A small air cylinder slides a shutter along a sheet-metal wall inside a dental mill. It needs a bracket on that wall.

- Datum: the wall's face (x = 0), the cylinder's shoulder (y = 0, its body toward +y) and its axis height (z = 0).
- The axis runs parallel to the wall at x = 34.
- The cylinder is held only by its M16 nose, which is 16 mm long and points toward -y, with a nut 22 mm across flats.
- The wall can be drilled anywhere from y = 5 to y = 100, and is reached from its other side.
- Free height: z = -28 to z = 24.
- Force: up to 120 N along the axis, either way, with 16 mm bore at 6 bar.
- The air is damp, but there's no direct spray.
- 300 a year.

One angle does the job: a leg on the wall and a leg that the nose passes through. It's laser-cut from 1.9 mm DC01, folded once and painted. It is 28 mm high, just over the nut's 25 mm corners, and fits the free height.

The standing leg has a 16.3 mm hole at x = 34, and the cylinder's shoulder bears on it. The wall leg carries two pressed-in M4 nuts at y = 17 and 37, so the screws come from the wall's far side.

The wall leg is weakest at its first nut. The axis is 33 mm from the leg's middle, so 120 N makes 3,960 N mm there, and the nut's 5.4 mm hole leaves a section modulus of 22.6 x 1.9² / 6 = 13.6 mm³. That's 291 MPa, while DC01 yields at about 140 to 280 MPa. So a blocked shutter at full pressure can bend the bracket. Sheet of 3 mm would bring the stress under 120 MPa, and is the first change to make.

The model, in CadQuery:

```python
"""Cylinder bracket. It is drawn where it sits in the mill: the wall's face is at x = 564, and the bracket stands on its -x side; the cylinder's shoulder is at y = 455, and its axis at z = 588."""

import cadquery as cq

CLINCH = {3: (4.2, 6.3, 1.5), 4: (5.4, 7.9, 2), 5: (6.4, 8.7, 2)}  # self-clinching nuts: shank, body and its height

FRAME_T = 1.9
BEND_R = 2
BULKHEAD_X = 564
CYLINDER = cq.Vector(530, 455, 588)  # the shutter's air cylinder, at its nose

nose, bend = CYLINDER, FRAME_T + BEND_R
leg_x = BULKHEAD_X - bend
web_y = nose.y - FRAME_T + bend

bracket = (
    cq.Workplane("XY", origin=(0, 0, nose.z))
    .moveTo(leg_x - 44, nose.y - FRAME_T)
    .lineTo(leg_x, nose.y - FRAME_T)
    .tangentArcPoint((BULKHEAD_X, web_y), relative=False)
    .lineTo(BULKHEAD_X, 502)
    .lineTo(BULKHEAD_X - FRAME_T, 502)
    .lineTo(BULKHEAD_X - FRAME_T, web_y)
    .tangentArcPoint((leg_x, nose.y), relative=False)
    .lineTo(leg_x - 44, nose.y)
    .close()
    .extrude(14, both=True)
)

nose_hole = cq.Workplane("XZ", origin=(nose.x, nose.y + 1, nose.z)).circle(16.3 / 2).extrude(5)
clinch_holes = (
    cq.Workplane("YZ", origin=(BULKHEAD_X + FRAME_T, 0, 588))
    .pushPoints([(y, 0) for y in (472, 492)])
    .circle(CLINCH[4][0] / 2)
    .extrude(-(8 + 1))
)

result = bracket.cut(nose_hole).cut(clinch_holes)
```
